- Moves a torch slide by hand along a square bar with a rack on one side. The slide is then locked by a separate screw.
- Travel is 100 mm. One turn should give 40 to 60 mm.
- Datum: the slide's underside. The slide is 44 mm high.
- Rack: module 1, 20 degrees, between heights 16 and 32. The slide's outer face is 22 mm beyond the rack's pitch line.
- Turned by a knob, 32 mm across and 21 mm high, on top of the slide. Its bore is 8 mm, and a set screw grips 5 mm above the slide.
- Assembled from below; it must not come out upward.
- Load: hand torque, about 1 N m.
- Heat and dust from flame cutting.
- 160 a year.

With 17 teeth of module 1 the pinion moves the slide 53 mm a turn, so the whole travel takes about two turns. Fewer teeth would be undercut. The teeth are 19 mm across and leave nearly 4 mm of wall in the slide.

Pinion and spindle are one piece, so there is no joint to work loose in the heat. The teeth run from height 17 to 34.9 and meet 15 mm of the rack. Their upper face is the shoulder that stops the piece from coming out at the top.

The 8 mm spindle goes on through the slide and ends 18 mm above it. That fills most of the knob and passes well beyond its set screw.

A torque of 1 N m makes 118 N at the teeth, or about 118 / (15 × 0.3) = 26 MPa. Free-cutting steel needs no hardening here. It is turned from bar, parted off and hobbed.

The model, in CadQuery:

```python
"""Adjusting pinion. The slide's underside, from which the brief measures, is at z = 498."""

import math
import cadquery as cq

PRESSURE_ANGLE = 20
BACKLASH = 0.1
BAR_Z = 522
ADJUST_MODULE, ADJUST_TEETH = 1, 17
SADDLE_Z = (498, 542)


def involute(workplane, module, teeth, backlash):
    """The outline of a spur gear with one tooth on +x."""
    pitch_r, angle = module * teeth / 2, math.radians(PRESSURE_ANGLE)
    base, root, tip = pitch_r * math.cos(angle), pitch_r - 1.25 * module, pitch_r + module
    half = lambda r: (math.pi * module / 2 - backlash) / (2 * pitch_r) + math.tan(angle) - angle - math.tan(math.acos(min(base / r, 1))) + math.acos(min(base / r, 1))
    polar = lambda r, a: (r * math.cos(a), r * math.sin(a))
    radii = [base + (tip - base) * (k / 4) ** 1.5 for k in range(5)]
    outline = workplane.moveTo(*polar(root, -half(root)))
    for a in (2 * math.pi * k / teeth for k in range(teeth)):
        outline = (
            outline.lineTo(*polar(base, a - half(base)))
            .spline([polar(r, a - half(r)) for r in radii[1:]], includeCurrent=True)
            .threePointArc(polar(tip, a), polar(tip, a + half(tip)))
            .spline([polar(r, a + half(r)) for r in radii[-2::-1]], includeCurrent=True)
            .lineTo(*polar(root, a + half(root)))
            .threePointArc(polar(root, a + math.pi / teeth), polar(root, a + 2 * math.pi / teeth - half(root)))
        )
    return outline.close()


pinion = involute(cq.Workplane("XY", origin=(0, 0, BAR_Z - 7)), ADJUST_MODULE, ADJUST_TEETH, BACKLASH).extrude(17.9)
spindle = (
    cq.Workplane("XY", origin=(0, 0, BAR_Z))
    .circle(4)
    .extrude(SADDLE_Z[1] + 18 - BAR_Z)
    .faces(">Z")
    .chamfer(0.5)
)

result = pinion.union(spindle)
```
